Inside a walking robot, a computer sits above a motor controller. This part carries the computer and anchors two cable looms. 12 a year, indoors.

Datum: top faces of the supporting posts at z 0, x forward and y left from the robot's centre.
1. Posts with M3 threads at (-91, ±23) and (3, ±31.5).
2. The computer, about 0.2 kg, covers x -103.5 to -3.5 and y -35.5 to 43.5. It stands on spacers with M3 studs, 6 mm long, at (-99.8, 39.5), (-99.8, -16), (-7.2, 39.5) and (-7.2, -16).
3. Sockets on the controller reach up to z -2.2. They lie between x -66 and -10. Plugs and leads under the computer's studs stay below z -5.
4. The rear legs' looms, 4.8 mm wide, run underneath at (-85, ±29), the left one at 120 degrees from forward and the right one mirrored. They tug with every step.
5. Both boards give off heat.

The posts and the computer's studs don't line up, so a plate has to carry the load from one pattern to the other. With 2.2 mm free below, it must be flat. I take 1.52 mm aluminium, laser-cut to 112.6 x 80.3 mm: just past the computer on three sides, and far enough forward to reach the front posts.

The posts get 3.4 mm clearance holes. The spacers' studs need threads, and 1.52 mm holds only three turns of M3, so clinch nuts are pressed in from below. None of them lies over a post. The studs end at z -4.5, beside the sockets and just above the plugs.

The nuts also set the left edge, at y 44.3, and the rear edge, at x -104.6. An M3 clinch nut needs 4.8 mm from its hole's centre to an edge, or the edge may bulge and the nut hold less. Three of the nuts stand beside these edges, and have just that. On a plate of 112.5 x 80 mm, they would be only 4.5 mm from the left edge and 4.7 mm from the rear one.

Eight slots, 24 x 9 mm each, let air pass between the boards. For each loom a pair of small slots, 6.8 mm apart across its run, takes a cable tie round the bridge between them. The tug then ends in the sheet and doesn't reach the plugs. The plate is anodised black.

CAD program (FreeCAD, mm):

```python
"""Computer tray."""

import FreeCAD as App
import Part
from FreeCAD import Vector

T = 1.52
CLEAR = {2: 2.2, 2.5: 2.8, 3: 3.4}
CLINCH_SHANK = (4.2, 0.9)
CORNER_X, CORNER_Y, MIDDLE_Y = 93.6, 50.8, 73.5
LEGS = {  # swing axis and neutral heading
    "RF": (CORNER_X, -CORNER_Y, -45), "RM": (0, -MIDDLE_Y, -90), "RR": (-CORNER_X, -CORNER_Y, -135),
    "LF": (CORNER_X, CORNER_Y, 45), "LM": (0, MIDDLE_Y, 90), "LR": (-CORNER_X, CORNER_Y, 135)}
LEAD_D = 1.6  # a servo's lead is flat, of AWG 22 wires, and is drawn by its thickness
SLEEVE_BORE = 3 * LEAD_D
TIE_SLOT = (3.5, 2, 0.5)
TIE_SEATS = {"F": (56, 46, -10), "M": (20, 52, 45), "R": (-85, 29, 120)}  # on the left side: x, y, the loom's heading
TRAY_X = (-104.6, 8)  # the rear and left edges lie 4.8 from the nearest clinch nuts' centres
TRAY_Y = (-36, 44.3)
TRAY_VENTS, TRAY_VENT = (16, 30, 4, 2), (24, 9)  # air passes between the boards
TRAY_POSTS = [(-91, 23), (-91, -23), (3, 31.5), (3, -31.5)]
COMPUTER_REAR_POSTS, COMPUTER_FRONT_POSTS = ([(x, 39.5), (x, -16)] for x in (-99.8, -7.2))


def holes(places, d):
    return [Part.makeCylinder(d / 2, T, Vector(x, y, 0)) for x, y in places]


def rectangle(x0, x1, y0, y1, r):
    """A plate of thickness T, its corners rounded by r."""
    box = Part.makeBox(x1 - x0, y1 - y0, T, Vector(x0, y0, 0))
    return box.makeFillet(r, [e for e in box.Edges if e.BoundBox.ZLength > T / 2])


def vent(x, y):
    """A slot along y, centred on x, y."""
    length, width = TRAY_VENT
    r, h = width / 2, (length - width) / 2
    a, b = Vector(x + r, y - h, 0), Vector(x + r, y + h, 0)
    c, d = Vector(x - r, y + h, 0), Vector(x - r, y - h, 0)
    wire = Part.Wire([
        Part.LineSegment(a, b).toShape(),
        Part.Arc(b, Vector(x, y + h + r, 0), c).toShape(),
        Part.LineSegment(c, d).toShape(),
        Part.Arc(d, Vector(x, y - h - r, 0), a).toShape()])
    return Part.Face(wire).extrude(Vector(0, 0, T))


def tie_seat(leg):
    """Where a leg's loom is tied down; x runs along the loom."""
    (x, y, heading), side = TIE_SEATS[leg[1]], 1 if leg[0] == "L" else -1
    return App.Placement(Vector(x, side * y, 0), App.Rotation(Vector(0, 0, 1), side * heading))


def tie_slots(rows):
    length, width, r = TIE_SLOT
    slots = []
    for leg in LEGS:
        if leg[1] in rows:
            for side in (-1, 1):
                y = side * (SLEEVE_BORE + width) / 2
                slot = rectangle(-length / 2, length / 2, y - width / 2, y + width / 2, r)
                slots.append(slot.transformed(tie_seat(leg).toMatrix()))
    return slots


tray = rectangle(*TRAY_X, *TRAY_Y, 4)

dx, dy, nx, ny = TRAY_VENTS
vents = [vent(sum(TRAY_X) / 2 + (i - (nx - 1) / 2) * dx, sum(TRAY_Y) / 2 + (j - (ny - 1) / 2) * dy)
         for i in range(nx) for j in range(ny)]

tray = tray.cut(
    vents
    + holes(TRAY_POSTS, CLEAR[3])
    + tie_slots("R")
    + holes(COMPUTER_REAR_POSTS + COMPUTER_FRONT_POSTS, CLINCH_SHANK[0]))

result = tray
Part.show(result)
```
